A linear stage needs 1,000 end buffers a year, two in each. Should the drive be lost, one buffer stops a moving mass of 190 kg, turning parts included, at 0.2 m/s. It surrounds a turning 15 mm screw, with a 16 mm spacer on it at the motor end, and sits in a round pocket, 32.4 mm across and 3 mm deep. At one end of the stage it is struck by a flat aluminium face with a 24 mm hole; at the other by a steel rim, 32 mm outside with its edge chamfered by 0.5, around a 24 mm plastic wiper that must not be hit. The wiper lies 1 mm below the rim, and its two keys reach 26 mm across. Every millimetre that it stands out of the pocket is lost from the stroke, so 3.5 mm is the most allowed. Grease and dust reach it.

A plain ring cut from polyurethane tube of 90 Shore A fits both ends, so there is one part to stock. Its outside is 32 mm, for the pocket and the steel rim, and its bore is 24 mm, which at rest leaves 4 mm all round the spacer and 4.5 mm round the screw. The ring covers the tips of the wiper's keys by 1 mm, but at first touch they are still 1 mm away, below the rim.

The blow is ½ × 190 × 0.2² = 3.8 J. The ring is 6 mm thick: 3 in the pocket and 3 standing out. The chamfered rim meets it on about 300 mm². With a modulus near 20 MPa the stiffness is 20 × 300 / 6 = 1,000 N/mm, so the ring gives about 2.8 mm and pushes back with 2.8 kN. That uses nearly all of the 3 mm and rests on a simple linear estimate, so it needs a drop or run-in test. Polyurethane also keeps its volume: the blow displaces some 300 × 2.8 = 840 mm³. The gap round the ring in its pocket takes 60 mm³, and the bore has only π/4 × (24² − 16²) × 3.2 = 800 mm³ down to the spacer. Some will swell out over the pocket's edge, but the squeezed ring may still touch the spacer, the screw or the wiper, so the test must look for rubbing and marks on all three. The blow presses the ring into its pocket, so glue is enough to hold it.

The model, in FreeCAD:

```python
"""Buffer."""

import FreeCAD as App
import Part
from FreeCAD import Vector

NUT_D = 32
WIPER_D = 24
BUFFER_D, BUFFER_BORE = NUT_D, WIPER_D
BUFFER_T = 6
inside = BUFFER_BORE
outside = BUFFER_D
width = BUFFER_T
edge = 0.0

part = Part.makeCylinder(outside / 2, width)
part = part.cut(Part.makeCylinder(inside / 2, width + 2, Vector(0, 0, -1)))
if edge:
    part = part.makeChamfer(edge, [e for e in part.Edges if isinstance(e.Curve, Part.Circle)])

result = part
Part.show(result)
```
